- Carries the 48 V units of a mobile robot, 1.5 kg in all, as one group that is wired on the bench.
- Datum: tray centre, z = 0 on its underside; y toward the robot's middle.
- Two 25 mm tubes at x = ±118 carry it, on the heads of M4 rivet nuts at y = ±42, which stand 1 mm proud.
- Units, all with M4 feet: three servo drives at x = -85, -43 and -1 and a fuse block at x = 92, feet at y = ±50; a contactor at (46, ±30); a precharger at (25, -50) and (67, -50).
- A wheel guard lies 5 mm below, so no tool gets underneath.
- Cable bundles run in x past the inner edge, 61 and 83 mm up. They need holding at x = -64 and 70, with ties that push into 4.8 mm holes.
- Keep it light. 200 a year.

No tool reaches underneath, so every unit screws in from above into captive nuts. The tray has twelve 5.4 mm holes for pressed-in M4 nuts; these stand 2 mm proud below and clear the guard.

It is 3 mm 5052-H32, laser-cut and folded. The 256 x 122 mm plate weighs about 0.25 kg, a third of steel, and this alloy bends without cracking. Four 5 mm holes at (±118, ±42) take the screws into the tubes.

The cables pass well above the plate, so two tongues are bent up from its inner edge at x = -64 and 70. Each is 24 mm wide and 93 mm high, with 4.8 mm holes at 61 and 83. They are part of the same blank, so the harness needs no brackets of its own.

CAD program (build123d, mm):

```python
"""Power tray."""

import math
from build123d import *

POST_X = 118
ARM_TOP = 200
BRACKET_T = 3
TRAY, TRAY_Y, TRAY_Z = (256, 122), 185, ARM_TOP + 1
TRAY_SCREW_V = (-42, 42)
TONGUE_X, TONGUE_Y, TONGUE_W, TONGUE_TOP = (-64, 70), 120, 24, 294  # uprights that carry the harness; y from the robot's middle, heights from the floor
DRIVES_X, CONTACTOR_X, FUSE_X = (-85, -43, -1), 46, 92
PRECHARGE_Y, PRECHARGE_EAR = -50, 21  # beside the contactor
EAR_V = 50
CONTACTOR_EAR = 30
MOUNT_HOLE = 4.8
TONGUE_MOUNTS_Z = (262, 284)
CLINCH = {4: (5.4, 7.9), 5: (6.4, 8.7)}  # shank, body
SIDES = (-1, 1)
DOWN = (Align.CENTER, Align.CENTER, Align.MAX)


def at(origin, z=(0, 0, 1), x=None):
    return Location(Plane(origin=origin, x_dir=x, z_dir=z))


def on(face, points):
    """Places on a face, which is a plane, a place or a height."""
    base = Pos(0, 0, face) if isinstance(face, (int, float)) else Location(face)
    return [base * Pos(*p) for p in points]


def drill(places, d, depth):
    with Locations(*places):
        Cylinder(d / 2, depth, align=DOWN, mode=Mode.SUBTRACT)


def run(points, radii):
    """Straights through the points, with an arc at each corner between them."""
    points = [Vector(p) for p in points]
    edges, last = [], points[0]
    for a, b, c, r in zip(points, points[1:], points[2:], radii):
        u, v = (a - b).normalized(), (c - b).normalized()
        half = math.radians(u.get_angle(v)) / 2
        start, end = b + u * (r / math.tan(half)), b + v * (r / math.tan(half))
        edges.append(Edge.make_line(last, start))
        if r:
            edges.append(Edge.make_three_point_arc(start, b + (u + v).normalized() * (r / math.sin(half) - r), end))
        last = end
    return edges + [Edge.make_line(last, points[-1])]


def outline(*corners):
    """A face from its corners (x, y, radius)."""
    if sum(a[0] * b[1] - a[1] * b[0] for a, b in zip(corners, corners[1:] + corners[:1])) < 0:
        corners = corners[::-1]
    points = [c[:2] for c in corners]
    start = (Vector(points[-1]) + Vector(points[0])) / 2
    return Face(Wire(run([start, *points, start], [c[2] for c in corners]))).clean()


def shifted(points, radii, by):
    """The same run, moved to its left."""
    points = [Vector(p) for p in points]
    lefts = [Vector(0, 0, 1).cross(b - a).normalized() for a, b in zip(points, points[1:])]
    pairs = list(zip([lefts[0], *lefts], [*lefts, lefts[-1]]))
    return [p + (a + b) * (by / (1 + a.dot(b))) for p, (a, b) in zip(points, pairs)], [r - math.copysign(1, a.cross(b).Z) * by for r, (a, b) in zip(radii, pairs[1:])]


def strip(points, radii, near, far):
    """The face between two distances to the left of a run."""
    a, b = shifted(points, radii, near), shifted(points, radii, far)
    return Face(Wire([*run(*a), Edge.make_line(a[0][-1], b[0][-1]), *run(*b), Edge.make_line(a[0][0], b[0][0])]))


def folded(plane, points, t, width, r=None):
    """Sheet that lies to the left of the points, bent at an inner radius r, centred on the plane."""
    middle, _ = shifted(points, [], t / 2)
    section = strip(middle, [(r or t) + t / 2] * (len(points) - 2), -t / 2, t / 2)
    extrude(plane.offset(-width / 2) * section, width, dir=plane.z_dir)


def prism(plane, face, height, mode=Mode.ADD):
    extrude(plane * face, height, dir=plane.z_dir, mode=mode)


def level(z):
    return Plane.XY.offset(z)


def rounded(length, width, r, centre=(0, 0)):
    return outline(*[(centre[0] + x * length / 2, centre[1] + y * width / 2, r) for x, y in ((-1, -1), (1, -1), (1, 1), (-1, 1))])


def ears(x, reach, y=0):
    return [(x, y + s * reach) for s in SIDES]


def cross_ears(x, y, reach):
    return [(x + s * reach, y) for s in SIDES]


POWER_EARS = [p for x in (*DRIVES_X, FUSE_X) for p in ears(x, EAR_V)] + ears(CONTACTOR_X, CONTACTOR_EAR) + cross_ears(CONTACTOR_X, PRECHARGE_Y, PRECHARGE_EAR)
TRAY_SCREWS = [(s * POST_X, v) for s in SIDES for v in TRAY_SCREW_V]


def tray(side, nuts):
    face = side * (TONGUE_Y - TRAY_Y)
    back = face - side * BRACKET_T
    prism(level(0), rounded(*TRAY, 6), BRACKET_T)
    for x in TONGUE_X:
        folded(Plane.YZ.offset(x), [(back, TONGUE_TOP - TRAY_Z), (back, 0), (0, 0)][::side], BRACKET_T, TONGUE_W)
        drill([at((x, face, z - TRAY_Z), (0, side, 0)) for z in TONGUE_MOUNTS_Z], MOUNT_HOLE, BRACKET_T)
    drill(on(BRACKET_T, TRAY_SCREWS), 5, BRACKET_T)
    drill(on(BRACKET_T, nuts), CLINCH[4][0], BRACKET_T)


with BuildPart() as plate:
    tray(-1, POWER_EARS)

result = plate.part
```
